Eight lines, of 13, 11, 10, 10, 8, 8, 6 and 6 mm, rise through the middle of a robot's base joint, and this part keeps them away from the gears and the grease. Heights count from the underside of the base's deck, which is 22 mm thick with a 60 mm H7 hole and can be reached from below. Above the deck a geared sleeve with a 64 mm bore spins round the part at about 1,050 rpm. A lip seal for a 60 mm shaft sits in the turning turret between 127 and 135.

The turret swings ±175° at up to 172°/s and twists the lines. The part stands still and holds back grease at no pressure. One goes into each robot, 300 a year.

Between the lines and the spinning sleeve there is room for a thin steel tube. I turn it from seamless C45 tube, which can be hardened where the seal's lip runs.

The outside is 59.96, which leaves 2 mm to the sleeve. With a 52 bore the wall is 4 mm. The lines add up to 542 mm², a quarter of the bore, so they can twist freely.

The lower 22 mm are 60.07 and press into the deck. A 66 mm head, 4 thick, meets the underside and sets the height. The tube ends at 137, just above the seal. Its last 5 mm taper to 56, so that the lip slides on without being cut. The hardened band starts at 123, and the seat of the lip is ground.

CAD program (CadQuery, mm):

```python
"""Cable tube."""

import cadquery as cq

FIT = 0.04  # play of a spigot in its H7 seat, taken off the spigot

OUTPUT_FACE = 50  # height of the J1 reducer's output face above its flange seat
OUTPUT_GRIP = 22  # grip of the J1 reducer's output bolts

TURRET_FACE = 148  # height of the turret's underside; this, J1_OUTPUT_Z, DECK_SEAT and GEAR_ROOM_TOP count from under the robot's foot, the tube's own z from the deck's underside
J1_OUTPUT_Z = TURRET_FACE - OUTPUT_FACE
DECK_SEAT = J1_OUTPUT_Z - OUTPUT_GRIP
TUBE_D, TUBE_BORE = 60, 52  # guard tube of the harness in J1
GEAR_ROOM_TOP = 203
J1_SEAL = (TUBE_D, 80, 8)
TUBE_PRESS = 0.07
TUBE_END = GEAR_ROOM_TOP + J1_SEAL[2] + 2 - DECK_SEAT

START = -4  # underside of the collar
LEAD = 1  # chamfer of the collar and the bore
CONE_D, CONE_LENGTH = 56, 5  # lead-in for a seal's lip, outside

collar_r = (TUBE_D + 6) / 2
press_r = (TUBE_D + TUBE_PRESS) / 2
press_end = J1_OUTPUT_Z - DECK_SEAT
tube_r = (TUBE_D - FIT) / 2
bore_r = TUBE_BORE / 2

# Points (radius, z) up the outside and back down the bore
profile = [
    (collar_r - LEAD, START),
    (collar_r, START + LEAD),
    (collar_r, -LEAD),
    (collar_r - LEAD, 0),
    (press_r, 0),
    (press_r, press_end),
    (tube_r, press_end),
    (tube_r, TUBE_END - CONE_LENGTH),
    (CONE_D / 2, TUBE_END),
    (bore_r + LEAD, TUBE_END),
    (bore_r, TUBE_END - LEAD),
    (bore_r, START + LEAD),
    (bore_r + LEAD, START),
]

result = cq.Workplane("XZ").polyline(profile).close().revolve(360, (0, 0, 0), (0, 1, 0))
```
